300 robots a year each need a guide for the four leads of the wrist motors through the hollow reducer of the forearm's roll axis. Zero is the reducer's seat on the elbow, and the forearm lies on the plus side. The reducer's output turns ±180°; its bore is 62 mm up to 40 and 40 mm from there to 95. On the elbow's side a seal for a 40 mm shaft stands from −88 to −81, in a wall that ends at about −102 with a 46 mm hole. A hollow gear with a 44 mm bore spins round the guide from −77 to 40 at 1,100 rpm, in grease. The leads are up to 8.5 mm thick, and their plugs, up to 21 mm across, are pulled through one by one. To have enough length to twist, the leads may be held only at 220, by a grommet in the guide's end.

A plug of 21 mm has to pass beside a lead of 8.5, which makes 29.5 mm, so the bore is 32. The gear's 44 mm bore limits the outside to 42, which leaves 1 mm of air all round. Bright drawn C45 tube of those two sizes keeps its bore and 118 mm of its outside as drawn; the other 206 mm of the outside are turned.

The forearm's end is turned to 39.5 mm, so it slides freely through the reducer's 40 mm bore. Behind it a seat of 40.05 mm from 40 to 70 is pressed in, and the 42 mm body stops against the step at 40. A square front edge at 70 would be 0.05 mm larger than the bore and shave it, so the seat begins with a taper from 39.5 mm over 3 mm, about 5°, and keeps 27 mm at full size. The tube goes in from the elbow's side and turns with the forearm.

The rear end is 40 mm from −78 to −100, as the track for the seal, and stops at −104, about 2 mm outside the elbow's wall. Track and press seat are ground. This end enters the seal against its lip when the reducer is mounted, and a 1 mm chamfer, from 38 mm at 45°, would be too short and steep for that: it has a smooth taper from 37 mm over 4 mm, about 21°, ground with the track.

At 220 the plain mouth takes the grommet. Nothing grips the leads before it, so they twist over the whole length. Edges are chamfered by 1 mm to spare their jackets.

The part in build123d (millimetres):

```python
"""Axis 4 cable tube."""

from collections import namedtuple
from build123d import *

ELBOW_RISE = 170  # axis 3 to axis 4
PRESS = 0.05  # a cable tube is so much over its bore


def facing(way, x=0, y=0, z=0):
    """The plane through a point that looks one way."""
    axes = {"+x": ((0, 1, 0), (1, 0, 0)), "-x": ((0, 1, 0), (-1, 0, 0)), "+y": ((1, 0, 0), (0, 1, 0)), "-y": ((1, 0, 0), (0, -1, 0)), "+z": ((1, 0, 0), (0, 0, 1)), "-z": ((1, 0, 0), (0, 0, -1))}
    return Plane((x, y, z), *axes[way])


def half_section(points, plane=Plane.XY):
    """The closed outline (radius, height) of a round piece about the plane's z."""
    points = [p for p, before in zip(points, points[-1:] + points[:-1]) if p != before]
    return Face(Wire.make_polygon([plane.from_local_coords((r, 0, z)) for r, z in points]))


AXIS_4 = facing("+x", 285, 0, ELBOW_RISE)
GEAR_ROOM_4 = (75, 215)
TUBE_4 = (40, 42, 32)
GEAR_ROOM_DEPTH = AXIS_4.origin.X - GEAR_ROOM_4[1]
Turning = namedtuple("Turning", "start outside inside grooves edge root", defaults=((), (), 0.5, 0))  # grooves: (root diameter, from z, to z); root: the fillet at a shoulder


def contour(start, steps, edge, way):
    """Radii and heights along a run of steps, standing corners chamfered where the step is higher than the edge. way: 1 outside, -1 inside."""
    points = []
    for k, (diameter, end) in enumerate(steps):
        radius = diameter / 2
        before, after = (way * (radius - steps[i][0] / 2) if 0 <= i < len(steps) else 9 for i in (k - 1, k + 1))
        points += [(radius - way * edge, start), (radius, start + edge)] if before > edge else [(radius, start)]
        points += [(radius, end - edge), (radius - way * edge, end)] if after > edge else [(radius, end)]
        start = end
    return points


def grooved_bore(piece, root, start):
    """The bore in which a groove lies; none for a groove outside."""
    bore = next((d for d, to in piece.inside if to > start), 0)
    return bore if root - bore < 6 else None


def lathe_work(piece):
    """The solid of a turned piece."""
    end = piece.outside[-1][1]
    inside = contour(piece.start, piece.inside, piece.edge, -1) if piece.inside else [(0, piece.start), (0, end)]
    with BuildPart() as work:
        revolve(half_section(contour(piece.start, piece.outside, piece.edge, 1) + inside[::-1]), Axis.Z)
        for root, low, high in piece.grooves:
            wall = grooved_bore(piece, root, low) or root + 10
            revolve(half_section([(root / 2, low), (wall / 2 - 0.5, low), (wall / 2 - 0.5, high), (root / 2, high)]), Axis.Z, mode=Mode.SUBTRACT)
    return work.part


TUBE_4_STEP = 40
TUBE_4_END = 220  # the tube guides the leads on through the forearm's neck, and holds them only at its far end
CABLE_TUBE_4 = Turning(-GEAR_ROOM_DEPTH - 34, [(TUBE_4[0], -GEAR_ROOM_DEPTH - 8), (TUBE_4[1], TUBE_4_STEP), (TUBE_4[0] + PRESS, TUBE_4_STEP + 30), (TUBE_4[0] - 0.5, TUBE_4_END)], [(TUBE_4[2], TUBE_4_END)], (), 1)

# Tapers that lead the tube into its seal and into the reducer's bore: (diameter, z) at the thin end and at the thick end
TAPERS = [((TUBE_4[0] - 3, CABLE_TUBE_4.start), (TUBE_4[0], CABLE_TUBE_4.start + 4)),  # ground with the seal's track
          ((TUBE_4[0] - 0.5, TUBE_4_STEP + 30), (TUBE_4[0] + PRESS, TUBE_4_STEP + 27))]

with BuildPart() as tube:
    add(lathe_work(CABLE_TUBE_4))
    for (thin, tip), (thick, end) in TAPERS:
        wide, past = 2 * thick - thin, 2 * end - tip  # the cut runs on out of the metal
        revolve(half_section([(thin / 2, tip), (wide / 2, tip), (wide / 2, past)]), Axis.Z, mode=Mode.SUBTRACT)

result = tube.part
```
